We need the cross-piece at the foot of a small lift. A cam pushes it up from below, and it carries two rods up with it.

Take the middle of the piece as datum, x across, y to the rear. The rods are 8 mm thick, stand on the piece at x = ±30 and have M3 threads in their ends. A coil spring of 10.5 mm outside diameter surrounds each rod and presses down on the piece. With the weight of the lift, the cam sees 19 N in all.

The cam is acetal, 9 mm wide and 32 mm across, turning 5 mm off centre. It touches up to 5 mm either side of the middle and must give exactly 10 mm of lift. An inductive sensor at x = 14, with its face at y = 8, has to see the piece from 1 mm away. A bracket stands at y = 12 and a shroud at y = -33.

Buffer can run down the rods. Yearly need: 400.

An off-centre cam lifts a flat face by twice its throw, 2 x 5 = 10 mm. So the yoke is a plain flat bar, laser cut from stainless 304, which stands the buffer and is metal the sensor can see.

It measures 76 x 14 x 3 mm. The 14 mm width supports the whole spring, with 1.75 mm to spare on each side, and puts the rear edge at y = 7, 1 mm from the sensor.

Each rod takes half the load, so the bending moment in the middle is 9.5 x 30 = 285 N mm. Over a section modulus of 14 x 3² / 6 = 21 mm³ that is 14 MPa. The bar bends by under 0.02 mm, which the lift won't notice.

Two 3.4 mm holes take screws from below into the rods. Their heads begin 27 mm from the middle, while the cam's rim swings out to 21 mm. The corners are rounded to 3 mm.

CAD program (build123d, mm):

```python
"""Yoke."""

from math import radians, tan
from build123d import *

DRAFT = 1
LIFT_Y = 88
YOKE_T = 3
LIFT_RODS = [(-30, LIFT_Y), (30, LIFT_Y)]
YOKE = (76, 14)
CUT = Mode.SUBTRACT
XY = Plane.XY


def lean(height, angle=DRAFT):
    return abs(height) * tan(radians(angle))


def block(x0, x1, y0, y1, z0, z1, taper=0, r=0, mode=Mode.ADD, plane=XY):
    """A block that narrows by taper on its way from z0 to z1."""
    ends = []
    for z, less in ((z0, 0), (z1, lean(z1 - z0, taper))):
        with BuildSketch(plane.offset(z)) as s, Locations(((x0 + x1) / 2, (y0 + y1) / 2)):
            Rectangle(abs(x1 - x0) - 2 * less, abs(y1 - y0) - 2 * less)
            if r:
                fillet(s.vertices(), r - less)
        ends.append(s.sketch)
    loft(ends, ruled=True, mode=mode)


def pad(at, size, z0, z1, **how):
    block(at[0] - size[0] / 2, at[0] + size[0] / 2, at[1] - size[1] / 2, at[1] + size[1] / 2, z0, z1, **how)


def posts(spots, d, z0, z1, taper=0, mode=Mode.ADD, plane=XY):
    """Round posts that narrow by taper on their way from z0 to z1."""
    with Locations(*seats(plane, spots, z0, z1 < z0)):
        low = (Align.CENTER, Align.CENTER, Align.MIN)
        if taper:
            Cone(d / 2, d / 2 - lean(z1 - z0, taper), abs(z1 - z0), align=low, mode=mode)
        else:
            Cylinder(d / 2, abs(z1 - z0), align=low, mode=mode)


def holes(spots, d, z0, z1, plane=XY, taper=0):
    posts(spots, d, z0, z1, taper, CUT, plane)


def seats(plane, spots, z=0, flipped=False):
    return [plane.location * Pos(x, y, z) * Rot(180 * flipped, 0, 0) for x, y in spots]


size = YOKE
thickness = YOKE_T
spots = [(x, 0) for x, _ in LIFT_RODS]
d = 3.4
r = 3

with BuildPart() as p:
    pad((0, 0), size, 0, thickness, r=r)
    if spots:
        holes(spots, d, 0, thickness)

result = p.part
```
